A drawing toy moves because a weight spins off centre on its motor, and this part is that weight. A child sticks it by its flat underside to a 20 × 20 mm adhesive pad on a wheel, with its centre 9.6 mm from the shaft. At 3,500 rpm it has to supply at least 15 g mm of unbalance, yet do no harm if it touches a finger or flies off. Nothing of it may pass beyond 28 mm from the shaft, where an ornament stands. It is used indoors, costs next to nothing, and 200,000 are needed a year.

15 g mm at 9.6 mm asks for about 1.6 g. In metal that is a small hard lump, so I spread it over a large soft body. EVA foam of about 120 kg/m³ needs 13 cm³, and a 24 mm cube has 13.8 cm³, or 1.7 g. That gives 16 g mm.

The underside meets nearly the whole of the 20 mm pad. Set off centre, the far corner sweeps a radius of about 25 mm, inside the 28 mm allowed. If the cube comes loose it leaves at 9.6 mm × 367 rad/s = 3.5 m/s, with only 0.02 J, half of it in its spin.

A cube needs no tool of its own: a square strip with 0.6 mm edge radii is sawn to length.

The part in build123d (millimetres):

```python
"""Cube. The middle of its underside is the origin; the shaft's axis runs parallel to z, 9.6 mm away, and isn't drawn."""

from functools import cache
from build123d import *

CUBE = 24
CUBE_CORNER = 0.6


@cache
def make_cube():
    with BuildPart() as cube:
        with BuildSketch():
            RectangleRounded(CUBE, CUBE, CUBE_CORNER)
        extrude(amount=CUBE)
    return cube.part


result = make_cube()
```
